The task is the spinning part of a drone's spray head, which turns a stream of liquid into drops. Datum: the spindle's axis, at the face where the clamping nut bears from below; z up.

1. Spindle: 6 mm, with one flat 2.5 mm from the axis up to z = 8. A spacer 8.4 mm across clamps from above at z = 15.5.
2. Liquid falls from a 7 mm hole, 9.5 mm off the axis, in a fixed face 40 mm across at z = 17.
3. Up to 12 litres a minute at 7,500 rpm; top speed 15,000 rpm.
4. The motor gives 0.25 N m continuously.
5. Liquid must leave evenly all round.
6. Crop chemicals, fine grit, and some knocks from stubble.

Each drone has two; make 1,000 a year, plus spares.

Torque sets the diameter. Flinging 0.2 kg/s from a 36 mm radius at 785 rad/s takes 0.20 N m, which the motor can hold; a disc 80 mm across would need all 0.25. So it is 72 mm.

The disc is a shallow dish that rises 6 mm to the rim. Liquid lands between the slim hub and the inner ends of 18 radial vanes, which start at 17 mm radius, outside the falling streams. The vanes bring it up to speed and fling it out, each an equal share. They end at z = 11.5, clear of the fixed face.

The vanes alone can't make the liquid leave evenly all round. A single 7 mm hole always feeds the same side, and a vane flings off what it takes up within about a quarter turn (from 17 to 35 mm radius without friction: arcosh(35/17) = 1.35 rad, or 77 degrees), so most of it would leave on one side of the spray head. The designer of the fixed face is therefore asked to replace that hole by six 3 mm holes, evenly spaced on the same 9.5 mm radius. They go through a 3 mm thick ring, glued into the mouth of a groove 7 mm wide and 13 mm deep. That leaves a ring channel 7 mm wide and 10 mm high above them, which the feed enters midway between two holes.

Together the holes have 42 mm² against the single hole's 38. At 12 litres a minute the liquid leaves them at 4.7 m/s, but runs through the channel at no more than 1.4 m/s (half the flow each way, through 70 mm²). That is 9% of the holes' velocity head, so their flows differ by only about 5%. Each sixth of the rim then flings off about a sixth of the liquid. Need 5 depends on this change to the fixed face; the disc suits it as it is.

The hub is 15.5 mm high, to meet the spacer. Its lowest 7 mm has a D-shaped bore that drives on the spindle's flat.

Thin vanes with draft on a 2.5 mm floor suit injection moulding in acetal. At 15,000 rpm the rim runs at 57 m/s, about 4.5 MPa of hoop stress, which is low for it.

The part in CadQuery (millimetres):

```python
"""Disc. Liquid falls into the dish between hub and vanes, and is flung out between the vanes."""

import math
import cadquery as cq

SPINDLE_D = 6
SHAFT_FLAT = 2.5
DISC_D = 72
DISC_T = 2.5
DISC_DISH = 6
DISC_VANES = 18
VANE_H = 3
DISC_EYE = 34
DISC_HUB = 15.5
DISC_SEAT = 7


def tan(a):
    return math.tan(math.radians(a))


def turned(corners):
    return cq.Workplane("XZ").polyline(corners).close().revolve(360, (0, 0), (0, 1))


def taper(point, way, d, length, draft=0.5):
    """A boss or core pin that is d across at point and grows along way."""
    return cq.Workplane(obj=cq.Solid.makeCone(d / 2, d / 2 + length * tan(draft), length, cq.Vector(point), cq.Vector(way)))


def shaft(length, play=0):
    radius, flat = SPINDLE_D / 2 + play, SHAFT_FLAT + play
    y = math.sqrt(radius**2 - flat**2)
    return cq.Workplane("XY").moveTo(flat, -y).threePointArc((-radius, 0), (flat, y)).close().extrude(length)


r, flat, rim = DISC_D / 2, 8, DISC_DISH + DISC_T
under = [(0, 0), (flat, 0), (r - 2, DISC_DISH), (r - 0.05, DISC_DISH)]
over_middle = turned([(x, z + DISC_T / 2) for x, z in under] + [(r, DISC_HUB), (0, DISC_HUB)])

disc = turned(under + [(r, rim), (r - 2, rim), (flat, DISC_T), (0, DISC_T)])
disc = disc.union(taper((0, 0, DISC_HUB), (0, 0, -1), 10.6, DISC_HUB - 0.5, 1))

vane_l, vane_t, vane_h = r - 1 - DISC_EYE / 2, 1.8, DISC_DISH + VANE_H
narrowing = 2 * vane_h * tan(1)
vane = (
    cq.Workplane("XY", origin=(DISC_EYE / 2 + vane_l / 2, 0, DISC_T))
    .rect(vane_l, vane_t)
    .workplane(offset=vane_h)
    .rect(vane_l - narrowing, vane_t - narrowing)
    .loft(ruled=True)
    .intersect(over_middle)
)
for a in range(0, 360, 360 // DISC_VANES):
    disc = disc.union(vane.rotate((0, 0, 0), (0, 0, 1), a))

disc = disc.cut(shaft(DISC_SEAT, 0.05))
disc = disc.cut(taper((0, 0, DISC_SEAT), (0, 0, 1), SPINDLE_D + 0.2, DISC_HUB, 0.8))

result = disc
```
